- Lets a 0.5 ml microtube sit in a centrifuge rotor's hole made for 1.5 ml tubes.
- Datum: the hole's flat seat, on the hole's axis, which leans 45 degrees.
- Hole: 11.0 mm, with a seat 13.6 mm across. On the side away from the rotor's axis, its wall runs on to about 20 mm below the seat and backs what hangs there. At least 35 mm is free below.
- Tube: fits a bore of 8.1 mm and hangs by its rim. Filled, it weighs about 1 g, with its centre of mass some 14 mm below the rim.
- At 12,000 rpm, tube and sleeve together press about 80 N on the seat.
- Drops in and lifts out by hand. Contact with detergent.
- Twelve per machine, 48,000 a year.

The sleeve hangs in the hole just as a tube would. Its rim is 13 mm across and 1.2 mm thick, and sits in the 13.6 mm seat. Shear round the 10.8 mm body is 80 N / (π x 10.8 x 1.2), or 2 MPa, which polypropylene carries easily.

The body is 10.8 mm across, 0.1 mm a side smaller than the hole, so it drops in. It reaches 18 mm below the rim, past the tube's centre of mass, so the tube's sideways load lies within the sleeve's length.

The bore starts at 8.3 mm, narrows to 8.1 mm at 13 mm depth and has a small lead-in at the mouth. It stays open below for the tube's tip. Both the bore and the outside taper, so the part draws from a plain two-plate mould, which suits 48,000 a year.

The model, in OpenSCAD:

```openscad
// Wide sleeve. Fits a smaller tube to a tube 1.5 hole.
// Drawn upside down: its mouth lies on z = 0, the rim's face that meets the hole's seat on z = 1.2, and the body stands above.

$fn = 96;

LEAD_IN = 0.5;
SLEEVE_D = 10.8;
SLEEVE_L = 18;
SLEEVE_RIM = [13, 1.2];  // diameter and height

size = "0.5";  // ["0.5", "0.2"]

// tube 0.5 and tube 0.2 holes: diameter and depth
SLEEVE_BORES = size == "0.5"
    ? [[8.3, 0], [8.1, 13]]
    : [[6.3, 0], [6.1, 8.5], [4, 15.5]];

function lean(height, angle) = height * tan(angle);

// A profile of [radius, height] revolved about z.
module turned(points) {
    rotate_extrude() polygon(points);
}

rim = SLEEVE_RIM[0];
high = SLEEVE_RIM[1];
bore = [for (b = SLEEVE_BORES) [b[0] / 2, max(b[1], LEAD_IN)]];
end = high + SLEEVE_L;

turned(concat(
    [[bore[0][0] + LEAD_IN / 2, 0]],
    bore,
    [
        [bore[len(bore) - 1][0] - 0.05, end],
        [SLEEVE_D / 2 - lean(SLEEVE_L, 0.5), end],
        [SLEEVE_D / 2, high],
        [rim / 2, high],
        [rim / 2, 0]
    ]
));
```
